Datum: centre of a steel plate's top face; x across, y to the rear, z up, mm.
- The part joins this plate, the weight in a card reader's stand, to the tilting head.
- Plate: M3 threads at (±25, 2) and (±25, 28).
- Pivot: M4 screw along x, at y -6, z 71.5.
- Head's fork: 37.5 between the ears. A sleeve 8 across flats presses on the right side with 210 N; the left ear takes the force over Ø12.
- Stops: the fork's plate, 7 from the pivot axis, must land on the part's top with the head 60° from upright. At 25°, a wall of the fork lands on its front, below the pivot.
- Stand cover: slides over the part from above; opening 40 x 19.5, centred at y 13.8, about z 11.
- Worst load: 50 N on the head's upper edge, 7.8 N m at the plate.
- 20,000 per year.

A line from the pivot through the cover's opening leans 18 degrees, and the neck follows it. It is a hollow box with 2.2 mm walls, 35.4 x 13 mm at the pivot. It widens by 1.7 degrees a side, which also lets the mould draw it along its own axis, and passes the opening with about 0.4 mm to spare on each side.

I mould it in PA6-GF30 for stiffness under the 7.8 N m. Just below the pivot the walls see about 7 MPa (5.5 N m / 785 mm³). The 60 x 36 x 4 mm flange is loaded hardest, at an estimated 25 MPa, still to be tested. A 2 mm fillet eases its root.

Cheeks of 12 mm diameter, 36 mm apart, give the sleeve and the ear flat faces to rub on. The top is cut flat for the 60 degree stop. The screw holes are short slots, because upright screws cross a flange that is moulded aslant.

CAD program (FreeCAD, mm):

```python
"""Neck, drawn upright about its pivot; in the stand it leans 18 degrees forward.

PIVOT and FLANGE_Z count from the counter, which lies 5 mm below the plate's top face.
"""

from math import cos, radians, tan

import FreeCAD as App
import Part
from FreeCAD import Vector

PLAY = 0.15
EDGE_R = 1.5
BIG_CLEAR = 3.3
TILT_MAX = 60
PIVOT = Vector(0, -6, 76.5)
PIVOT_D = 4
MOUNT_GAP = 7
NECK_LEAN = 18
NECK_TAPER = 1.7
NECK_WIDTH = 35.4
BASE_RIM = 1
STAND_WALL = 2.2
KNUCKLE_R = 6.5
KNUCKLE_WIDTH = 36
CHEEK_D = 12
BALLAST_T = 4
FLANGE, FLANGE_T, FLANGE_Y, ROOT_R = (60, 36), 4, 15, 2
FLANGE_Z = BASE_RIM + BALLAST_T
NECK_SCREWS = [(x, FLANGE_Y + y) for y in (13, -13) for x in (-25, 25)]
NECK_AT = App.Placement(PIVOT, App.Rotation(Vector(1, 0, 0), NECK_LEAN))


def prism(points, direction):
    """A closed polygon, extruded."""
    return Part.Face(Part.makePolygon(points + points[:1])).extrude(direction)


def neck_hull(inset):
    """The neck about its pivot, along -z. Its flat top meets the fork's plate when the head leans furthest."""
    reach, slant = PIVOT.z + 10, radians(90 - TILT_MAX - NECK_LEAN)
    taper = tan(radians(NECK_TAPER))
    flare = reach * taper
    depth, width = KNUCKLE_R - inset, NECK_WIDTH / 2 - inset  # half sizes at the pivot

    # the slanted top rises from the neck's front wall (at -y, named back here) to its rear wall (at +y, named front)
    top = (MOUNT_GAP - inset) / cos(slant)
    back = -(depth - taper * top) / (1 - taper * tan(slant))
    front = (depth - taper * top) / (1 + taper * tan(slant))
    side = prism(
        [
            Vector(-NECK_WIDTH, -depth - flare, -reach),
            Vector(-NECK_WIDTH, depth + flare, -reach),
            Vector(-NECK_WIDTH, front, top + front * tan(slant)),
            Vector(-NECK_WIDTH, back, top + back * tan(slant)),
        ],
        Vector(2 * NECK_WIDTH, 0, 0),
    )
    knuckle = Vector(0, back, top + back * tan(slant))
    side = side.makeFillet(
        KNUCKLE_R - inset,
        [edge for edge in side.Edges if edge.CenterOfMass.isEqual(knuckle, 1e-4)],
    )
    face = prism(
        [
            Vector(-width - flare, NECK_WIDTH, -reach),
            Vector(width + flare, NECK_WIDTH, -reach),
            Vector(width - flare, NECK_WIDTH, reach),
            Vector(-width + flare, NECK_WIDTH, reach),
        ],
        Vector(0, -2 * NECK_WIDTH, 0),
    )
    hull = side.common(face)
    edges = [
        edge for edge in hull.Edges
        if abs(edge.CenterOfMass.x) > 1 and edge.CenterOfMass.z > 1 - reach
    ]
    return hull.makeFillet(max(EDGE_R - inset, 0.5), edges)


def cross_pin(radius):
    """A cylinder along the pivot, as wide as the knuckle."""
    return Part.makeCylinder(radius, KNUCKLE_WIDTH, Vector(-KNUCKLE_WIDTH / 2, 0, 0), Vector(1, 0, 0))


def slot(x, low, high, radius):
    """A slot along y, from one arc's centre to the other's."""
    return Part.Face(Part.Wire([
        Part.Arc(Vector(x + radius, high, 0), Vector(x, high + radius, 0), Vector(x - radius, high, 0)).toShape(),
        Part.LineSegment(Vector(x - radius, high, 0), Vector(x - radius, low, 0)).toShape(),
        Part.Arc(Vector(x - radius, low, 0), Vector(x, low - radius, 0), Vector(x + radius, low, 0)).toShape(),
        Part.LineSegment(Vector(x + radius, low, 0), Vector(x + radius, high, 0)).toShape(),
    ]))


upright = NECK_AT.inverse()
drift = FLANGE_T * tan(radians(NECK_LEAN))  # the screws cross the flange aslant to the mould's pins
flange_plane = upright * App.Placement(Vector(0, FLANGE_Y, FLANGE_Z), App.Rotation())

length, depth = FLANGE
corner_r = 5
outline = Part.makePlane(
    length - 2 * corner_r,
    depth - 2 * corner_r,
    Vector(corner_r - length / 2, corner_r - depth / 2, 0),
).makeOffset2D(corner_r)
slots = [slot(x, y - FLANGE_Y, y - FLANGE_Y + drift, BIG_CLEAR / 2) for x, y in NECK_SCREWS]
outline = outline.cut(slots)
outline.Placement = flange_plane
flange = outline.extrude(Vector(0, 0, FLANGE_T / cos(radians(NECK_LEAN))))

below = Part.makeBox(length, depth, 20, Vector(-length / 2, -depth / 2, -20))
below.Placement = flange_plane
neck = neck_hull(0).cut(below).fuse(flange).removeSplitter()

# the flange's top has the most wires: its rim, the slots and the neck's root
flange_top = max(neck.Faces, key=lambda face: len(face.Wires))
root = sorted(flange_top.Wires, key=lambda wire: wire.Length)[-2]
neck = neck.makeFillet(ROOT_R, root.Edges)

neck = (
    neck.fuse(cross_pin(CHEEK_D / 2))  # cheeks for the sleeve and the left ear
    .cut(neck_hull(STAND_WALL))
    .cut(cross_pin(PIVOT_D / 2 + PLAY))
    .removeSplitter()
)

result = neck
Part.show(result)
```
